- Moves a valve's drive sideways under its body, to set how hard the gate seal is squeezed at that end.
- Drive plate: 22 thick, cut away 6.5 from below at this place; a 10 mm bore through the rest, with a recess 13.5 across and 2 deep at its top face.
- Body, lying on that face: a slot 8.05 wide in the direction of adjustment, 12 long across it, 10 deep.
- Adjustment: 0.6 mm either way, made from below with the clamping bolts slack. The bolts carry all working load.
- The fitter must be able to read the setting, and the pin must not drop out.
- Surroundings up to about 120 °C. 120 a year.

An eccentric gives a fine, two-way shift from half a turn and needs no room beyond its bore. The pin is turned from 304 bar, and the offset nose and screwdriver slot are then milled and a dot drilled.

The shank is 9.95 mm for a sliding fit and ends flush with the plate's underside. The 8 mm nose stands 0.6 mm off centre, so a quarter turn either way from the middle gives the full adjustment. Its sideways swing is lost in the body's long slot. At 4.6 mm from the axis, the nose's far side still lies within the shank's radius.

A 13 mm rim, 1.9 thick, sits in the recess. The plate stops it falling and the body keeps it down, so no clip is needed. The slot in the lower end lies in line with the offset and shows how far the nose is turned. It reads the same after half a turn, so with the slot alone, 0.6 mm one way and 0.6 mm the other look alike from below. The lower end therefore has a drilled dot, 1 mm across and 0.5 deep, on the side to which the nose is offset: 3 mm from the axis along the slot and 2.2 mm beside the slot's middle line. The side is read from the slot's end next to the dot, not from the dot itself, which near the middle setting can lie across the axis from the nose. The body holds the nose, so the drive shifts away from that end.

The part in build123d (millimetres):

```python
"""Setting pin. The origin is on the shank's axis at the top face of the drive plate, here called the bonnet; z points up. The body keeps its rim in. It is turned from below while the clamping bolts are slack, and its slot shows the line of the throw, and a dot its side."""

from build123d import *

PLAY = 0.05
BREAK = 0.5
DOWEL_D = 8
BONNET_T = 22
SETTING_D = 10
SETTING_THROW = 0.6
SETTING_RIM_D = 13
SETTING_RIM_H = 2
SETTING_SLOT = 2
SETTING_DOT_D = 1
SETTING_DOT_H = 0.5
SETTING_DOT_AT = (3, 2.2)  # beside the slot, on the side of the throw
DOWEL_OUT = 8


def turned(outline):
    """A solid of revolution about z from (radius, z) corners."""
    with BuildPart() as part:
        with BuildSketch(Plane.XZ):
            with BuildLine():
                Polyline(*outline, close=True)
            make_face()
        revolve(axis=Axis.Z)
    return part.part


def setting_pin_blank(top=DOWEL_OUT):
    r, rim = (SETTING_D - PLAY) / 2, SETTING_RIM_D / 2
    return turned([(0, -BONNET_T), (r - BREAK, -BONNET_T), (r, BREAK - BONNET_T), (r, -SETTING_RIM_H), (rim, -SETTING_RIM_H), (rim, top), (0, top)])


with BuildPart() as part:
    add(setting_pin_blank(-2 * PLAY))
    with BuildSketch(Plane.XY.offset(DOWEL_OUT)):
        with Locations((SETTING_THROW, 0)):
            Circle(DOWEL_D / 2)
    extrude(amount=-DOWEL_OUT - 2 * PLAY)
    chamfer(part.edges().sort_by(Axis.Z)[-1], BREAK)
    with Locations((0, 0, -BONNET_T)):
        Box(SETTING_D, SETTING_SLOT, 2 * SETTING_SLOT, mode=Mode.SUBTRACT)
    with Locations((*SETTING_DOT_AT, -BONNET_T)):
        Cylinder(SETTING_DOT_D / 2, 2 * SETTING_DOT_H, mode=Mode.SUBTRACT)

result = part.part
```
